- Holds a mirror above an upward camera on a robot, and lets the camera look out all round. Heights are from the floor of the camera housing's seat.
- Housing: seat 79.2 mm across and 40 mm deep. Two O-rings of 1.5 mm cord sit in grooves 81.4 mm across, at heights 5 and 37.
- Three M3 screws, evenly spaced, come in through the housing at height 33.
- Mirror holder: a cap with a seat 79.2 mm across, from height 178 to 190, glued to the tube.
- The mirror, 73 mm across, hangs from the cap down to height 161.
- View must be free and undistorted between housing and cap.
- A knock of 100 N sideways at height 196.
- Sports hall; wiped often. Five a year.

Seeing through it all round rules out posts, so the tube itself carries the mirror. Cast acrylic is clear and stiff, and comes as 80 mm tube. A 3 mm wall leaves 74 mm inside, 0.5 mm clear of the mirror; 4 mm would not pass it.

Cast tube isn't round enough to centre a mirror, so both ends are turned to 79 mm, 40.5 mm long below and 12.5 mm above. The part that the camera looks through keeps its cast surface. The turned lower end also squeezes the O-rings by a fifth: 1.2 mm of gap for 1.5 mm of cord.

A knock acts 156 mm above the housing's rim. That is 15.6 N m on 11,100 mm³, or 1.4 MPa, very little for acrylic.

The deep seat takes that moment. The three screw holes are 4.5 mm wide for M3 screws, so the screws only keep the tube from lifting out and don't press on the edges of the holes, where acrylic would crack. As the tube goes in, these holes slide past the upper O-ring, which springs 0.3 mm into them, and a sharp edge could nick it. So they are countersunk from outside to 5.5 mm across, which is 0.5 mm deep, and the ring meets a slope instead.

The part in CadQuery (millimetres):

```python
"""Clear tube."""

import cadquery as cq

LEAD = 0.5
CAN_D = 86
CAN_TOP = 636
TUBE_D = 80
TUBE_WALL = 3
TUBE_TOP = 786
TUBE_SCREW_Z = 629
TUBE_SCREW_TURN = -135
TUBE_SEAT, TUBE_HOLE = 40, 4.5  # the seat takes a blow on the mirror head; the screws, in wide holes, only keep the tube in it
TUBE_SINK = 5.5  # countersinks, so that the holes don't nick the upper O-ring as they slide past it
TUBE_Z = CAN_TOP - TUBE_SEAT
TUBE_END_D, TUBE_END_L = 79, (TUBE_SEAT + 0.5, 12.5)  # the cast tube's lower and upper end are turned true


r, end, length = TUBE_D / 2, TUBE_END_D / 2, TUBE_TOP - TUBE_Z
lower, upper = ([(r - TUBE_WALL, 0), (end - LEAD, 0), (end, 3 * LEAD), (end, turned), (r, turned)] for turned in TUBE_END_L)
tube = (
    cq.Workplane("XZ")
    .polyline(lower + [(u, length - z) for u, z in reversed(upper)])
    .close()
    .revolve(360, (0, 0), (0, 1))
)

depth = CAN_D / 2 - end + (TUBE_SINK - TUBE_HOLE) / 2  # from the housing's skin, where the places are
skin = CAN_D / 2
hole = (
    cq.Workplane("XZ", origin=(0, 0, TUBE_SCREW_Z - TUBE_Z))
    .polyline([
        (skin - 8, 0),
        (skin - 8, TUBE_HOLE / 2),
        (skin - depth, TUBE_HOLE / 2),
        (skin, TUBE_HOLE / 2 + depth),
        (skin, 0),
    ])
    .close()
    .revolve(360, (0, 0), (1, 0))
)
for k in range(3):
    tube = tube.cut(hole.rotate((0, 0, 0), (0, 0, 1), TUBE_SCREW_TURN + k * 360 / 3))

result = tube
```
